- Forms the removable mounting face between a servo motor's front bracket and a robot's gearbox housing.
- Datum: motor axis and the bracket's front face.
- Bracket: a 110 h7 pilot stands 18.5 mm forward of that face; 6 mm of it must project beyond the plate. M5 threads, 9 mm deep, at 56 mm to each side and 30 mm above and below the axis. The bracket's other screw heads are sunk below its face.
- Robot: flat seat with room for 134 mm square; four M8 bolts on a 145 mm circle at 45° to the sides. They clamp bracket, plate and housing together.
- Nothing may stand proud of the robot-side face except the pilot.
- Load: 30 N m of reaction torque through the clamped faces.
- Oil mist, up to 90 °C.
- 3,000 a year.

The pilot fixes the thickness: 18.5 less 6 is 12.5 mm. The bolts squeeze the plate, so stress is low. At 30 N m each of the four bolt places passes only 30 / (4 × 0.0725) = 103 N.

I gravity cast it in A356 with the bore already in it, which saves cutting a 110 mm disc out of solid plate. Both faces and the bore are turned. The bore is 110.06 mm, so the plate slides over the pilot and stays centred, and chamfers at both ends ease it on.

The M5 heads are 5 mm high, so they sit in counterbores 6 mm deep and leave 6.5 mm of plate under them. The M8 bolts pass 9 mm slots whose end centres lie on the 145 mm circle and at 78 mm radius. The outline is 130 mm square with the corners clipped by 7.5 mm, which still leaves nearly 4 mm of metal outside the slots. The outer edge has 1° of draft.

The model, in build123d:

```python
"""Mounting plate.

z = 0 is the robot-side face and z points to the motor, so the bracket's front face lies at z = 12.5. The motor axis is x = y = 0, with y upward.
"""

from functools import cache
from math import radians, tan
from build123d import *

CLEARANCE = {3: 3.4, 4: 4.5, 5: 5.5, 6: 6.6}
STOCK = 1.0  # on the machined faces of gravity castings
DRAFT = 2
LEAD = 0.6  # lead-in chamfers
PLATE_W, PLATE_T, PLATE_CLIP = 130, 12.5, 7.5
BOLT_R = 72.5
SLOT_W, SLOT_R = 9, 78
PILOT_D = 110
PLATE_BORE_D = 110.06
PLATE_SCREWS = [(sx * 56, sy * 30) for sx in (1, -1) for sy in (1, -1)]
PLATE_COUNTERBORE = (9.5, 6)
CORNERS = (45, 135, 225, 315)
UPWARD = (Align.CENTER, Align.CENTER, Align.MIN)


def lean(length, angle=DRAFT):
    return length * tan(radians(angle))


def outline(corners, plane=Plane.XY):
    """A closed sketch through corners (u, v) or (u, v, radius)."""
    points = [Vector(corner[:2]) for corner in corners]
    edges, ends = [], []
    for i, (corner, point) in enumerate(zip(corners, points)):
        back, ahead = (points[i - 1] - point).normalized(), (points[(i + 1) % len(points)] - point).normalized()
        radius, half = sum(corner[2:]), radians(back.get_angle(ahead)) / 2
        reach = radius / tan(half) if radius else 0
        ends.append((point + back * reach, point + ahead * reach))
        if radius:
            edges.append(Edge.make_tangent_arc(ends[i][0], -back, ends[i][1]))
    edges += [Edge.make_line(ends[i - 1][1], ends[i][0]) for i in range(len(ends))]
    with BuildSketch(plane) as sketch:
        add(Face(Wire.combine(edges)[0]))
    return sketch.sketch


def half_section(corners):
    return outline(corners, Plane.XZ)


def four_ways(quarter):
    """The corners of the first quadrant, mirrored all round."""
    top = quarter + [(-x, y, *r) for x, y, *r in reversed(quarter)]
    return top + [(x, -y, *r) for x, y, *r in reversed(top)]


def clipped_square(width, clip, radius, z):
    half = width / 2
    return outline(four_ways([(half, half - clip, radius), (half - clip, half, radius)]), Plane.XY.offset(z))


PLATE_BORE = [(PLATE_BORE_D / 2 + LEAD, 0), (PLATE_BORE_D / 2, LEAD), (PLATE_BORE_D / 2, PLATE_T - 1), (PLATE_BORE_D / 2 + 1, PLATE_T)]


@cache
def mounting_plate_casting():
    height = PLATE_T + 2 * STOCK
    with BuildPart() as casting:
        extrude(clipped_square(PLATE_W, PLATE_CLIP, 1.5, PLATE_T + STOCK), height, dir=(0, 0, -1), taper=1)
        with Locations((0, 0, -STOCK)):
            Cone(PILOT_D / 2 - STOCK, PILOT_D / 2 - STOCK - lean(height), height, align=UPWARD, mode=Mode.SUBTRACT)
    return casting.part


with BuildPart() as plate:
    add(mounting_plate_casting())
    revolve(half_section([*PLATE_BORE, (PLATE_W, PLATE_T), (PLATE_W, 0)]), Axis.Z, mode=Mode.INTERSECT)
    with BuildSketch():
        with PolarLocations((BOLT_R + SLOT_R) / 2, 4, CORNERS[0]):
            SlotCenterToCenter(SLOT_R - BOLT_R, SLOT_W)
    extrude(amount=PLATE_T, mode=Mode.SUBTRACT)
    with Locations(Plane.XY.reverse()), Locations(*PLATE_SCREWS):
        CounterBoreHole(CLEARANCE[5] / 2, PLATE_COUNTERBORE[0] / 2, PLATE_COUNTERBORE[1])

result = plate.part
```
